We need the foot that carries one end of a 25 kg floor-standing transformer; 2,000 a year. Take the middle of the foot's top face as datum.

- Plinth: M8 anchors at 102 mm each way along the foot, tightened from above.
- Floor of the box: flat sheet lying on the top face, held at two M6 points 45 mm each way. Nuts go on from above; nobody can reach underneath.
- Air slots in that floor begin 22.5 mm to one side of the foot's centre line and must stay open. Air reaches them under the floor, so keep it at least 10 mm off the plinth.
- The product may be 260 mm deep at most.

Worst load: the product is slung from two diagonal anchor holes, 125 N upward at one hole. The workshop is dusty and sometimes wet.

The sling decides the section. The lever from anchor to M6 point is 57 mm, so 125 N gives 7.1 N·m. A flat 38 × 2 mm strip would reach about 330 MPa at the M6 hole. The same sheet bent into an inverted channel 14 mm high sees about 37 MPa.

I use DC01, laser cut, bent and powder coated. The web is on top as a flat seat, and the two legs stand on the plinth. At 38 mm wide, the foot stays 3.5 mm clear of the air slots.

Its 236 mm length leaves 16 mm beyond each anchor centre. The anchor holes are 10 mm, giving M8 some play for anchors set by hand. The inner holes are 6 mm, for self-clinching M6 studs that stay put while the nuts are tightened from above.

CAD program (FreeCAD, mm):

```python
"""Foot. Lies on its web."""

import FreeCAD as App
import Part
from FreeCAD import Vector

THICK = 2
FOOT_L = 236
FOOT_W = 38
FOOT_H = 14
ANCHOR_D, ANCHOR_Y = 10, 102  # M8 floor anchors, 204 apart along the foot
STUD_D = 6
STACK = 60
CLAMP_W = 30
MOUNT_Y = (STACK + CLAMP_W) / 2
FOOT_HOLES = [(ANCHOR_Y, ANCHOR_D), (MOUNT_Y, STUD_D)]
BEND_R = 1.5 * THICK  # at the middle of the sheet


def rounded_block(width, z, radius):
    """Block from z up to the legs' free edges, with its long lower edges rounded."""
    block = Part.makeBox(width, FOOT_L, FOOT_H - z, Vector(-width / 2, -FOOT_L / 2, z))
    edges = [
        e
        for e in block.Edges
        if e.BoundBox.YLength > FOOT_L / 2 and e.CenterOfMass.z < z + 0.01
    ]
    return block.makeFillet(radius, edges)


outer = rounded_block(FOOT_W, 0, BEND_R + THICK / 2)
inner = rounded_block(FOOT_W - 2 * THICK, THICK, BEND_R - THICK / 2)
part = outer.cut(inner)

for y, d in FOOT_HOLES:
    for hole_y in (-y, y):
        part = part.cut(Part.makeCylinder(d / 2, THICK + 2, Vector(0, hole_y, -1)))

result = part
Part.show(result)
```
